- Spacer that holds a wheel's fixed battery drum off the side of a robot's joint fork.
- Datum: the fork's outer face and the wheel axis. The fork has four M2.5 threads at ±22.5 mm along and ±11 mm up. Screw heads on a 22 mm circle stand 1.4 mm out of it.
- The drum's flat back lies 6 mm from the fork. It has a 16 mm centre bore, and its screws run through to the fork's threads.
- A battery plug, 16 × 8 mm, comes through a slot in the drum, 21 × 10 mm, centred 23.5 mm above the axis, and must get out upward, over the fork's edge, which is 18 mm above the axis.
- Loads at the tread, radius 50 mm: 55 N upward, 24 mm out from the fork, or 110 N sideways.
- Dry dust. 16 a year.

Four long screws clamp drum and fork together, so this part works mainly in compression, and PA12 is strong enough. Printed in nylon powder, its recess, spigot and slot come in one go.

It is a plate 52 × 32 mm and 6 mm deep. The worst case is the sideways push: 110 N × 50 mm = 5.5 N m. Over screw rows 22 mm apart that is 250 N a row, or 125 N a screw. The material round the screws therefore stays solid through the full 6 mm. The screw holes are 2.9 mm, to allow for the scatter of printing over that distance.

Between them the fork side is hollowed 3.5 mm deep, which clears the screw heads by 2 mm and leaves a 2.5 mm wall. A spigot of 15.5 mm, 2 mm high, centres the drum. Above the axis a slot 21 mm wide, open at the top, lets the plug out between two prongs.

The model, in FreeCAD:

```python
"""Drum carrier. The origin lies on the wheel axis, 29 mm inside the fork's outer face; x runs along the fork, y out to the drum and z up."""

import FreeCAD as App
import Part
from FreeCAD import Vector

HORN_Z = 26
FORK_T = 3
M25_MEDIUM = 2.9  # ISO 273 medium, where screws far apart pass a printed piece
FORK_Y = HORN_Z + FORK_T
MOUNT_HOLES = [(x, z) for x in (-22.5, 22.5) for z in (-11, 11)]
EAR_HALF = 26
EAR_Z = 16
DRUM_Z = 35
DRUM_PILOT = 16
LEAD_SLOT_Z, LEAD_SLOT_L, LEAD_SLOT_W = 23.5, 21, 10  # passes the pack's XT60 plug
CARRIER_HALF, CARRIER_TOP = 14, 28
WALL = 2.5


def block(x0, x1, y0, y1, z0, z1):
    return Part.makeBox(x1 - x0, y1 - y0, z1 - z0, Vector(x0, y0, z0))


def prism(corners, y, length, radius):
    """A polygon of (x, z) corners at y, extruded along -y, with rounded corners."""
    points = [Vector(x, y, z) for x, z in corners]
    solid = Part.Face(Part.makePolygon(points + points[:1])).extrude(Vector(0, -length, 0))
    return solid.makeFillet(radius, [e for e in solid.Edges if e.BoundBox.YLength > length / 2])


def rectangle(u0, u1, v0, v1):
    return [(u0, v0), (u1, v0), (u1, v1), (u0, v1)]


LEAD_IN = 0.4

depth = DRUM_Z - FORK_Y
carrier = prism([(-EAR_HALF, -EAR_Z), (EAR_HALF, -EAR_Z), (EAR_HALF, EAR_Z), (CARRIER_HALF, EAR_Z), (CARRIER_HALF, CARRIER_TOP),
                 (-CARRIER_HALF, CARRIER_TOP), (-CARRIER_HALF, EAR_Z), (-EAR_HALF, EAR_Z)], DRUM_Z, depth, 2)
carrier = carrier.cut(prism(rectangle(-18.5, 18.5, WALL - EAR_Z - 0.5, EAR_Z - WALL + 0.5), DRUM_Z - WALL, depth - WALL, 3))

pilot = Part.makeCylinder((DRUM_PILOT - 0.5) / 2, 2, Vector(0, DRUM_Z, 0), Vector(0, 1, 0))  # centres the drum
pilot = pilot.makeChamfer(LEAD_IN, [e for e in pilot.Edges if e.CenterOfMass.y > DRUM_Z + 1.5])
carrier = carrier.fuse(pilot).removeSplitter()

for x, z in MOUNT_HOLES:
    carrier = carrier.cut(Part.makeCylinder(M25_MEDIUM / 2, depth, Vector(x, FORK_Y, z), Vector(0, 1, 0)))
carrier = carrier.cut(block(-LEAD_SLOT_L / 2, LEAD_SLOT_L / 2, FORK_Y, DRUM_Z, LEAD_SLOT_Z - LEAD_SLOT_W / 2, CARRIER_TOP))  # the way out for the pack's plug

result = carrier
Part.show(result)
```
